A matched pair of angular contact bearings, 28 mm across and 16 mm wide together, sits in an aluminium housing, and their outer rings need clamping against a lip. The pair may be up to 0.5 mm narrower than nominal. The bearing bore is 17.8 mm deep and opens into a chamber 42 mm across. Screws come from the housing's far side through four 3.4 mm holes on a 35 mm circle. The inner rings, a 17 mm collar and a 22 mm lock nut turn at 3,000 rpm in the middle and must stay free. Peak thrust on the retainer is 2,080 N. The yearly need is 1,200.

The bearings end 1.8 mm inside the bore, so the retainer needs a nose that enters it. I make the nose 2.5 mm long: the rim then stands 0.7 mm off the chamber's floor, and still 0.2 mm off with the narrowest pair. General tolerances of ±0.2 mm on the bore's depth and ±0.1 mm on the nose could use that up, so the drawings must hold them to ±0.1 mm and ±0.05 mm. At least 0.05 mm then remains, and the screws always clamp the rings and never bottom out.

The nose is 27.8 mm across and locates in the bearing bore. A 23.5 mm hole clears the turning collar by more than 3 mm a side and the lock nut by 0.75 mm, and leaves a ring that presses on the outer race only. The rim is 41 mm across and 5 mm thick.

Since the screws arrive from the other side, their M3 threads are in the rim. Each takes 520 N at peak thrust, with only 1.5 mm of metal outside the thread, so I choose C45 steel over aluminium. It is turned from bar, tapped and blackened.

The part in FreeCAD (millimetres):

```python
"""Bearing retainer."""

import math

import FreeCAD as App
import Part
from FreeCAD import Vector

LIFT = 0.5  # only feeds AXIS_Z
AXIS_Z = 30 + LIFT  # default centre in diagonal(); this part gives 0 instead
FIXED_D = 28
RETAINER_D = 41
RETAINER_T = 5
RETAINER_NOSE = 2.5
RETAINER_PCD = 35
ABUT_D = 23.5  # lip and retainer touch the outer rings only


def diagonal(pcd, centre=AXIS_Z):
    """Four places on the diagonals of a bolt circle."""
    reach = pcd / 2 * math.cos(math.radians(45))
    return [(i * reach, centre + k * reach) for i, k in ((1, 1), (-1, 1), (-1, -1), (1, -1))]


retainer = Part.makeCylinder((FIXED_D - 0.2) / 2, RETAINER_NOSE)
retainer = retainer.makeChamfer(0.3, [e for e in retainer.Edges if e.BoundBox.ZMax < 0.01])

flange = Part.makeCylinder(RETAINER_D / 2, RETAINER_T, Vector(0, 0, RETAINER_NOSE))
retainer = retainer.fuse(flange).removeSplitter()
rims = [
    e for e in retainer.Edges
    if isinstance(e.Curve, Part.Circle) and abs(e.Curve.Radius - RETAINER_D / 2) < 0.01
]
retainer = retainer.makeChamfer(0.3, rims)

height = RETAINER_NOSE + RETAINER_T
holes = [Part.makeCylinder(ABUT_D / 2, height + 2, Vector(0, 0, -1))]
for x, y in diagonal(RETAINER_PCD, 0):
    holes.append(Part.makeCylinder(3 / 2, height + 2, Vector(x, y, -1)))
retainer = retainer.cut(holes)

result = retainer
Part.show(result)
```
